Please design the piece that carries one wheel of a small building-block scooter and sets it out from the chassis.

Take the wheel's axis as datum. Two chassis axles run parallel to it, 8.0 mm ahead and 8.0 mm behind. They are cross-shaped, 4.8 mm across with 1.8 mm arms, and the piece must stay on them by grip alone. A thumb should press it on with no more than 50 N.

The wheel's journal is a 4.7 mm pin with a 5.8 mm collar at its outer end and a 5.5 mm snap lip at its inner end. It fits the system's pin hole: 4.9 mm, counterbored 6.2 x 0.8 mm at both faces, 7.8 mm from face to face.

The gap between the chassis side and the wheel is 8.2 mm. A child can pull the wheel outward with about 20 N before its hub lets go; this piece must not come off first. 200,000 a year, used indoors.

Three holes in a row, 8 mm apart, do the whole job, so this is a short beam, 23.4 x 7.4 x 7.8 mm. The middle hole is the bearing, with a counterbore at each face for the journal's collar and lip.

The end holes are cross-shaped. Their slots are 1.78 mm wide at mid-length, against arms of 1.8 mm, and widen toward both mouths to lead the axle in. Each should grip with 17 to 20 N. Two hold at least 34 N against the 20 N pull, and need about 40 N to press on.

ABS suits it: stiff, accurate, and springy enough for that grip. With all holes along the draw, a two-plate injection mould makes it without slides. Pockets 3 mm deep from both faces core the solid between the holes and leave a 1.8 mm web. The thinnest place is the rim round the counterbores, 0.5 to 0.6 mm.

CAD program (build123d, mm):

```python
"""Spacer beam. Its middle hole is the wheel's bearing, and a cross hole at each end grips a chassis axle"""

from math import radians, sin
from build123d import *

PITCH = 8.0
PLAY = 0.2  # a piece is this much shorter than the modules that it fills
MODULE = PITCH - PLAY
CROSS_GRIP = 0.02  # on an axle's flanks, in a closed hole: 17 to 20 N, and 7 MPa in the wall
DRAFT = 0.6
EDGE = 0.15  # radius on outer edges
BEAM_W = 7.4
HOLE_D = 4.9
CBORE_D, CBORE_DEPTH = 6.2, 0.8  # leaves a low rim of 0.5 to 0.6, the thinnest section of a beam
LAND_D = BEAM_W  # the land round each hole, which the pockets leave
BEAM_RIM = 1.1  # beside a beam's cored pockets
POCKET_DEPTH = 3.0
SPACER_HOLES = 3
CROOK_R = 0.5  # inside a bend; this beam is straight and has none
AXLE_ARM = 1.8
AXLE_FILLET = 0.3
CROSS_HOLE_D = 5.0  # clears the arms' tips
SIDES = (-1, 1)


def row(count):
    """Centres of so many modules, about zero."""
    return [(k - (count - 1) / 2) * PITCH for k in range(count)]


def cross(plane, across, arm):
    """The section of a cross axle or hole, with every corner rounded."""
    with BuildSketch(plane) as section:
        Rectangle(2 * across, arm)
        Rectangle(arm, 2 * across)
        Circle(across / 2, mode=Mode.INTERSECT)
        fillet(section.vertices().filter_by(lambda v: min(abs(v.X), abs(v.Y)) > arm / 4), AXLE_FILLET)
    return section.sketch


def cross_core(grip=CROSS_GRIP):
    """The room of the system's cross hole along z: it grips the flanks in the middle, and eases toward each mouth as a lead-in."""
    with BuildPart() as core:
        for height in (-PITCH / 2, 0, PITCH / 2):
            ease = 2 * abs(height) * sin(radians(DRAFT))
            add(cross(Plane.XY.offset(height), CROSS_HOLE_D + ease, AXLE_ARM - grip + ease))
        loft(ruled=True)
    return core.part


def pin_core():
    """The room of the system's pin hole along z: narrowest in the middle, with a counterbore at each end."""
    with BuildPart() as core:
        with BuildSketch():
            Circle(HOLE_D / 2)
        extrude(amount=MODULE / 2, both=True, taper=-DRAFT)
        for side in SIDES:
            with BuildSketch(Plane.XY.offset(side * (MODULE / 2 - CBORE_DEPTH))):
                Circle(CBORE_D / 2)
            extrude(amount=side * 2 * CBORE_DEPTH, taper=-DRAFT)
    return core.part


def round_faces(builder):
    """Rounds the edges of the top and bottom faces."""
    levels = builder.edges().group_by(Axis.Z)
    fillet(levels[0] + levels[-1], EDGE)


def beam_outline(plane, corners, width):
    with BuildSketch(plane) as outline:
        with BuildLine():
            Polyline(*corners)
            offset(amount=width / 2)
        make_face()
        for bend in corners[1:-1]:
            fillet(outline.vertices().sort_by_distance((*bend, 0))[2], CROOK_R)
    return outline.sketch


def beam_pockets(corners, holes, thickness=MODULE, depth=POCKET_DEPTH):
    """Cores a beam between its holes, from both faces."""
    for side in SIDES:
        with BuildSketch(Plane.XY.offset(side * thickness / 2)) as pockets:
            add(beam_outline(Plane.XY, corners, BEAM_W - 2 * BEAM_RIM))
            with Locations(*holes):
                Circle(LAND_D / 2, mode=Mode.SUBTRACT)
            fillet(pockets.vertices().filter_by(lambda v: min((Vector(v) - Vector(h)).length for h in holes) < LAND_D / 2 + 0.01), EDGE)
        extrude(pockets.sketch, amount=-side * depth, taper=DRAFT, mode=Mode.SUBTRACT)


count = SPACER_HOLES
cross_ends = True

holes = [(0, y) for y in row(count)]
ends = [holes[0], holes[-1]]
with BuildPart() as beam:
    extrude(beam_outline(Plane.XY.offset(-MODULE / 2), ends, BEAM_W), amount=MODULE, taper=DRAFT)
    round_faces(beam)
    beam_pockets(ends, holes)
    with Locations(*holes[1:-1]):
        add(pin_core(), mode=Mode.SUBTRACT)
    with Locations(*ends):
        add(cross_core() if cross_ends else pin_core(), mode=Mode.SUBTRACT)

result = beam.part
```
